The right lower leg of a 60 kg robot links knee to ankle and holds the two drives that move the foot. From the knee axis in the leg's middle plane, the knee's output disc lies 36 mm inboard, with M6 screws at (fore-and-aft, up) (±19, 0), (±9.5, -16.5) and (±12, -46) and Ø6 dowels at (±17, -31); the drives, Ø88, lie fore and aft 125 and 217 mm down, go in from the front, and rest their mounting faces 17 mm behind the middle plane, each with a Ø70 nose and eight M4 screws on a 40 mm radius, five of which also hold a 6 mm stop plate for the drive's crank on the shin's back face; 463 mm down, a Ø10 cross shaft with Ø18 × 3 mm heads holds a joint 36 mm wide. The knee gives 180 N m and each drive 98 N m at peak, the foot may bear all 589 N at an edge 66 mm outboard, and 60 are built a year.

The drives are the widest things in the leg, so the frame is drawn round them: a figure of eight, 52 mm deep, with Ø88.5 bores only 3.5 mm apart. Each drive rests on a 9 mm wall at the back, centred by its nose. Side windows let the drives' heat out.

A plate 10 mm thick runs up the inboard side to the knee. The worst load on it is sideways: 589 N at 66 + 41 = 107 mm makes 63 N m. Across the two lowest screws 30 mm of its width are left, which gives about 124 MPa. Knee torque bends it the strong way, over 52 mm.

Below the drives the frame tapers and is opened by windows with corners of 7 to 8 mm. It ends in a fork with cheeks 9 mm thick and 36.1 mm apart, recessed so that the shaft's heads lie flush.

At 60 a year a casting would not pay for its pattern, so the shin is milled from a block of 7075.

CAD program (CadQuery, mm):

```python
"""Right shin."""

import math
import cadquery as cq

ANKLE_Z = 68
KNEE_Z = 531
CALF_Z = (406, 314)  # the two ankle drives
CALF_FACE = 28
SLIP = 0.2
REAM = 0.02
BETWEEN = 0.1  # added to the fork's gap, so that the ankle joint goes in
LEAD = 0.4  # lead-in chamfer
CLEARANCE = {4: 4.5, 6: 6.6}
COUNTERBORE = {4: 7.6, 6: 10.8}
PLAIN_BEARING = (10, 19, 6, 9, 16)  # ISO 12240-1 GE10C: bore, outside, width of the outer and of the inner ring, ball


def circle_of(r, count, start=0.0, centre=(0, 0)):
    """Points spaced evenly on a circle."""
    return [polar(r, start + k * 360 / count, centre) for k in range(count)]


def polar(r, angle, centre=(0, 0)):
    return (centre[0] + r * math.cos(math.radians(angle)), centre[1] + r * math.sin(math.radians(angle)))


def both(*half):
    """Points or corners on the + side, followed by their mirror images in reverse."""
    return [*half, *((-p[0], *p[1:]) for p in reversed(half))]


LARGE_OUT = 19  # radius of the knee drive's output circle
MEDIUM_D = 88
MEDIUM_NOSE = 70  # diameter of the pilot round the output bearing
MEDIUM_FACE = 11  # the mounting face
MEDIUM_MOUNT = (40, 8, 0)  # tapped holes in the mounting face: radius, count, first angle
KNEE_DISC_X, KNEE_LUG_SCREWS, KNEE_DOWELS = -36, both((12, -46)), both((17, -31))
SHIN_PLATE_X, SHIN_HALF = -46, 26
SHIN_DRIVES = [(0, z - KNEE_Z) for z in CALF_Z]
SHIN_ANKLE = ANKLE_Z - KNEE_Z
SHIN_SIDE = [(SHIN_HALF, -263, 20), (20.5, -300, 60), (18, -405, 30), (13, -432, 30), (13, SHIN_ANKLE)]
SHIN_WINDOWS = [((30, -267, 7), (20.5, -343, 7)), ((20, -350, 8), (9, -423, 7))]
SHIN_SIDE_WINDOWS = [((14, -274, 7), (11, -336, 7)), ((10.5, -357, 7), (9, -402, 7))]
FORK = (18, 27, 35)  # inside, outside, crown above the ankle
TIE_MOUNTS, SHIN_HOLES, SHIN_CLIP = [(-36, -83), (36, -175)], both((18, -263), (33, -263)), (-10, -63)
PIN_CAP = (18, 3)


def across(axis, level):
    """A workplane across X, in (y, z), or across Y, in (x, z)."""
    if axis == "X":
        return cq.Workplane("YZ", origin=(level, 0, 0))
    return cq.Workplane("XZ", origin=(0, level, 0))


def rounded(body, axis, corners):
    """Rounds the edges of a prism along an axis. A corner's third number is its radius."""
    for u, v, *r in corners:
        if r:
            middle = (0, u, v) if axis == "X" else (u, 0, v)
            body = body.edges(cq.selectors.NearestToPointSelector(middle)).fillet(r[0])
    return body


def window(corners, axis):
    """A prism that reaches right through the shin."""
    length = 120
    start = -length / 2 if axis == "X" else length / 2
    body = across(axis, start).polyline([c[:2] for c in corners]).close().extrude(length)
    return rounded(body, axis, corners)


def holes(d, points, axis, a, b):
    """Cylinders along an axis from a to b."""
    length = b - a if axis == "X" else a - b
    return across(axis, a).pushPoints(points).circle(d / 2).extrude(length)


def counterbored(m, points, axis, top, head, bottom):
    """Holes for cap screws whose heads bear at the level head."""
    return holes(CLEARANCE[m], points, axis, head, bottom).union(holes(COUNTERBORE[m], points, axis, top, head))


def calf_screws(k, under_stop):
    """An ankle drive's screws: the five that hold the crank's stop too, or the three on the crank's side."""
    return [p for p in circle_of(*MEDIUM_MOUNT, SHIN_DRIVES[k]) if (p[0] * (1, -1)[k] < 1) == under_stop]


def make_left_shin():
    """A figure of eight for the two ankle drives above an open, tapering frame that ends in the ankle fork."""
    upper, lower = (z for _, z in SHIN_DRIVES)
    inside, outside, crown = FORK
    plate_x, wall = SHIN_PLATE_X, CALF_FACE - MEDIUM_FACE
    ring = 50
    rise = math.sqrt(ring**2 - plate_x**2)  # where the rings meet the straight sides
    leg_x, leg_z = 40.61201, lower - 29.16615  # where the lower ring meets the tapering frame

    part = (
        across("Y", SHIN_HALF)
        .moveTo(plate_x, 8)
        .lineTo(KNEE_DISC_X, 8)
        .lineTo(KNEE_DISC_X, upper + ring)
        .lineTo(0, upper + ring)
        .threePointArc((ring, upper), (-plate_x, upper - rise))
        .lineTo(-plate_x, lower + rise)
        .threePointArc((ring, lower), (leg_x, leg_z))
        .lineTo(21, -415)
        .lineTo(outside, -430)
        .lineTo(outside, SHIN_ANKLE - 14)
        .lineTo(-outside, SHIN_ANKLE - 14)
        .lineTo(-outside, -430)
        .lineTo(-21, -415)
        .lineTo(-leg_x, leg_z)
        .threePointArc((-ring, lower), (plate_x, lower + rise))
        .lineTo(plate_x, upper - rise)
        .threePointArc((-ring, upper), (plate_x, upper + rise))
        .close()
        .extrude(2 * SHIN_HALF)
    )
    part = rounded(part, "Y", [(KNEE_DISC_X, upper + ring, 12), *both((21, -415, 20), (outside, -430, 20))])
    joints = both((46, upper - rise), (46, lower + rise), (leg_x, leg_z)) + [(plate_x, upper + rise)]
    edges = [part.edges(cq.selectors.NearestToPointSelector((x, 0, z))).val() for x, z in joints]
    part = part.newObject(edges).fillet(12)

    # the outline seen from the side
    half = [(SHIN_HALF, 8, 5), *SHIN_SIDE]
    side = (
        across("X", -60)
        .polyline([c[:2] for c in half])
        .threePointArc((0, SHIN_ANKLE - 13), (-13, SHIN_ANKLE))
        .polyline([(-c[0], c[1]) for c in reversed(half[:-1])], includeCurrent=True)
        .close()
        .extrude(120)
    )
    part = part.intersect(rounded(side, "X", both(*half)))

    for corners in SHIN_WINDOWS:
        part = part.cut(window(both(*corners), "Y"))
    for corners in SHIN_SIDE_WINDOWS:
        part = part.cut(window(both(*corners), "X"))
    for _, z in SHIN_DRIVES:  # to cool the drives
        part = part.cut(cq.Workplane("XY").box(120, 24, 44).edges("|X").fillet(7).translate((0, -2, z)))
    part = part.cut(holes(16, both((35, (upper + lower) / 2)), "Y", SHIN_HALF, 10 - SHIN_HALF))
    fork = cq.Workplane("XY").box(2 * inside + BETWEEN, 2 * SHIN_HALF, crown + 30).edges("|Y").fillet(9)
    part = part.cut(fork.translate((0, 0, SHIN_ANKLE + (crown - 30) / 2)))

    # the drives' seats, each bore with a lead-in at its mouth
    r, nose = (MEDIUM_D + 0.5) / 2, MEDIUM_NOSE / 2
    for x, z in SHIN_DRIVES:
        seat = (
            cq.Workplane("XY", origin=(x, 0, z))
            .polyline([
                (0, -SHIN_HALF), (r + LEAD, -SHIN_HALF), (r, LEAD - SHIN_HALF), (r, wall),
                (nose + LEAD, wall), (nose, wall + LEAD), (nose, SHIN_HALF), (0, SHIN_HALF),
            ])
            .close()
            .revolve(360, (0, 0, 0), (0, 1, 0))
        )
        part = part.cut(seat)
    for k in (0, 1):
        part = part.cut(counterbored(4, calf_screws(k, False), "Y", SHIN_HALF, wall + 4.5, wall))
        part = part.cut(holes(CLEARANCE[4], calf_screws(k, True), "Y", SHIN_HALF, wall))

    knee_screws = [p for p in circle_of(LARGE_OUT, 6, 60) if p[1] < 1]
    part = part.cut(counterbored(6, knee_screws + KNEE_LUG_SCREWS, "X", plate_x, plate_x + 5, KNEE_DISC_X))
    part = part.cut(holes(6 + REAM, KNEE_DOWELS, "X", plate_x, KNEE_DISC_X))
    ties = TIE_MOUNTS + [(-TIE_MOUNTS[1][0], TIE_MOUNTS[1][1])]
    part = part.cut(holes(3, ties, "Y", -SHIN_HALF, 8 - SHIN_HALF))
    part = part.cut(holes(3, [SHIN_CLIP], "X", plate_x, KNEE_DISC_X))  # for a cable clip
    part = part.cut(holes(2.5, SHIN_HOLES, "Y", -SHIN_HALF, 7 - SHIN_HALF))
    part = part.cut(holes(PLAIN_BEARING[0] + REAM, [(0, SHIN_ANKLE)], "X", -outside, outside))
    for s in (1, -1):
        part = part.cut(holes(PIN_CAP[0] + SLIP, [(0, SHIN_ANKLE)], "X", s * outside, s * (outside - PIN_CAP[1])))
    return part


piece = make_left_shin()

result = piece.mirror("YZ")
```
